Job: the fixed axle of a prosthetic knee, which also has to house the battery cell.

All positions run along the axle from its middle.
- Frame: two cheek bosses bored 22.00, from 24.6 to 30.4 mm each side. Outside them are recesses of 25 diameter, and the frame's skin ends at 32.3. The axle is pushed in from the right.
- Knee head: two needle bearings without inner rings, 22 bore and 14 wide, centred at 15.8 mm each side. Their rollers run on the axle.
- Cell: 18.6 diameter, 53 long, with a 2 mm foam pad at each end.
- Two plastic caps snap into the ends; their beads stand 0.3 proud and sit at 29 mm. Outside the skin the caps are hollow, 26.6 across and up to 35.3 mm, so the axle's ends may stand out under them.

Load: 8.4 kN in all when the wearer kneels, shared by the bearings. Knee motion at every step, in wet conditions. Yearly need: 5,000.

Rollers on the bare surface call for a hard race, and the weather for stainless. Steel 420 is turned, hardened to 55 HRC and ground.

The 19 mm bore takes the cell with 0.4 to spare and leaves a 1.5 mm wall. Each bearing puts 4.2 kN at 11.7 mm from the middle of its boss: 49 N m on 462 mm³ is 106 MPa, so the hollow axle is ample.

The running diameter is 21.99 and slides through both bosses. Only the last stretch at the right is 22.06, a press fit, so the axle meets resistance just before it is home. There a head of 24.5 stops it in the recess. At the left a groove of 21.2 takes a retaining ring.

Beside the head, the 22.06 seat ends in an undercut 1 wide and 0.3 deep, because a grinding wheel can't leave a sharp corner. Without it the wheel's radius, some 0.3, would hold the head off the boss, and the retaining ring has only 0.2 of play in its groove. The undercut leaves 3.8 mm of seat at full size, and 0.8 mm of wall over the bead's groove.

Inside, two grooves 1.6 wide and 0.4 deep receive the caps' beads, and a 0.3 chamfer leads them in.

The model, in FreeCAD:

```python
"""Main axle."""

import FreeCAD as App
import Part
from FreeCAD import Vector

SIDES = (1, -1)
LEAD_IN = 0.4
CHEEK_OUT = 32.3
AXLE_D, AXLE_BORE, AXLE_HALF, AXLE_HEAD_D = 22, 19, 33.1, 24.5
AXLE_PLAY = 0.01
AXLE_PRESS = 0.06
UNDERCUT_W, UNDERCUT_DEPTH = 1, 0.3  # beside the head, where the grinding wheel runs out
RING_T = 0.5
RING_GROOVE_D = 21.2
BOSS_IN = 24.6
BOSS_OUT = 30.4
BEAD_Z = -3.3
BEAD = 0.3
BEAD_GROOVE_W = 1.6


def turned(points):
    """Revolves a closed outline of (radius, z) points about Z."""
    corners = [Vector(x, 0, z) for x, z in points]
    face = Part.Face(Part.makePolygon(corners + corners[:1]))
    return face.revolve(Vector(0, 0, 0), Vector(0, 0, 1), 360)


def bore(shape, z, along, d, depth, lead_in):
    """Cuts a hole about Z from z; along: 1 for upward, -1 for downward."""
    return shape.cut(turned([(0, z), (d / 2 + lead_in, z), (d / 2, z + along * lead_in),
                             (d / 2, z + along * depth), (0, z + along * depth)]))


def groove(shape, z, width, d0, d1):
    """Cuts a ring about Z between two diameters, from z upward."""
    return shape.cut(turned([(d0 / 2, z), (d1 / 2, z), (d1 / 2, z + width), (d0 / 2, z + width)]))


BEAD_GROOVE_D = AXLE_BORE + 2 * BEAD + 0.2

r, seat = (AXLE_D - AXLE_PLAY) / 2, (AXLE_D + AXLE_PRESS) / 2
axle = turned([(0, -AXLE_HALF), (AXLE_HEAD_D / 2, -AXLE_HALF), (AXLE_HEAD_D / 2, -BOSS_OUT), (seat - UNDERCUT_DEPTH, -BOSS_OUT),
               (seat - UNDERCUT_DEPTH, UNDERCUT_W - BOSS_OUT), (seat, UNDERCUT_W - BOSS_OUT), (seat, -BOSS_IN - 1), (r, -BOSS_IN),
               (r, AXLE_HALF - LEAD_IN), (r - LEAD_IN, AXLE_HALF), (0, AXLE_HALF)])
axle = groove(axle, BOSS_OUT, RING_T + 0.2, RING_GROOVE_D, AXLE_HEAD_D)
for side in SIDES:
    axle = bore(axle, side * AXLE_HALF, -side, AXLE_BORE, AXLE_HALF, lead_in=0.3)
    axle = groove(axle, side * (CHEEK_OUT + BEAD_Z) - BEAD_GROOVE_W / 2, BEAD_GROOVE_W, AXLE_BORE, BEAD_GROOVE_D)

result = axle
Part.show(result)
```
